Design the water nozzle that wets a dicing blade from behind, at the rim where it cuts. Heights count from the spindle's axis, sides as the operator sees them.
- Blade: 55.56 mm across, 0.1 mm thick.
- Supply: a block on the left has a 4.1 mm socket that opens downward. It lies 5 mm behind the blade and 41 mm left of the axis. Its mouth is 5 mm below the axis, and it is 23 mm deep. Water enters it 15 mm above the axis through a 4.2 mm bore.
- Room: the blade's mount reaches 18.5 mm below the axis, and the guard 17 mm. The chuck passes 27.8 mm below.
- For a blade change, block and nozzle are pulled off to the left together.
- Deionised water at 3 bar, up to 1 l/min, with silicon slurry outside.
- Yearly need: 100.

The pipe has to lie in the narrow space between the blade's mount and the chuck, and still slide out sideways. A 4 mm stainless tube with a 0.5 mm wall does that with a single bend of 8 mm radius. Its level leg lies 22 mm below the axis, which leaves 1.5 mm of height to the mount and 3.8 mm to the chuck.

The upright end goes 15 mm into the socket. It stops 10 mm above the axis, so it doesn't cover the water's inlet.

Three 1 mm holes, 8 mm apart, point at the blade and 30° downward. Over 5 mm the jets drop 5 × tan 30° = 2.9 mm, so they meet the blade 24.9 mm below the axis, just above its lowest point. Together the holes have 2.4 mm² against 7.1 mm² in the tube, so they share the water evenly. At 1 l/min it leaves at 7 m/s.

The leg runs on 10 mm past the last hole, which leaves room for a plug.

The model, in CadQuery:

```python
"""Blade nozzle. It lies beside the blade, and its jets wet the rim where it cuts.

The origin is on the upright end's middle line, level with the spindle's axis, 5 mm behind the blade and 41 mm left of the axis.
x runs toward the blade, y to the operator's right. NOZZLE_Y, NOZZLE_END and NOZZLE_JETS count from the spindle's axis.
"""

import math
import cadquery as cq

NOZZLE_D = 4
NOZZLE_WALL = 0.5
NOZZLE_BEND = 8
NOZZLE_TOP = 10
NOZZLE_Y = -41
NOZZLE_Z = -22
NOZZLE_END = 14
NOZZLE_JETS = (-12, -4, 4)
NOZZLE_JET_D = 1
NOZZLE_AIM = 30


def nozzle_tube():
    path = (
        cq.Workplane("YZ")
        .moveTo(0, NOZZLE_TOP)
        .lineTo(0, NOZZLE_Z + NOZZLE_BEND)
        .tangentArcPoint((NOZZLE_BEND, NOZZLE_Z), relative=False)
        .lineTo(NOZZLE_END - NOZZLE_Y, NOZZLE_Z)
    )
    return (
        cq.Workplane("XY", origin=(0, 0, NOZZLE_TOP))
        .circle(NOZZLE_D / 2)
        .circle(NOZZLE_D / 2 - NOZZLE_WALL)
        .sweep(path)
    )


def nozzle_jets(toward):
    angle = math.radians(toward * (90 + NOZZLE_AIM))
    plane = cq.Plane(
        origin=(0, -NOZZLE_Y, NOZZLE_Z),
        xDir=(0, 1, 0),
        normal=(math.sin(angle), 0, math.cos(angle)),
    )
    return (
        cq.Workplane(plane)
        .pushPoints([(y, 0) for y in NOZZLE_JETS])
        .circle(NOZZLE_JET_D / 2)
        .extrude(NOZZLE_D / 2)
    )


toward = 1

result = nozzle_tube().cut(nozzle_jets(toward))
```
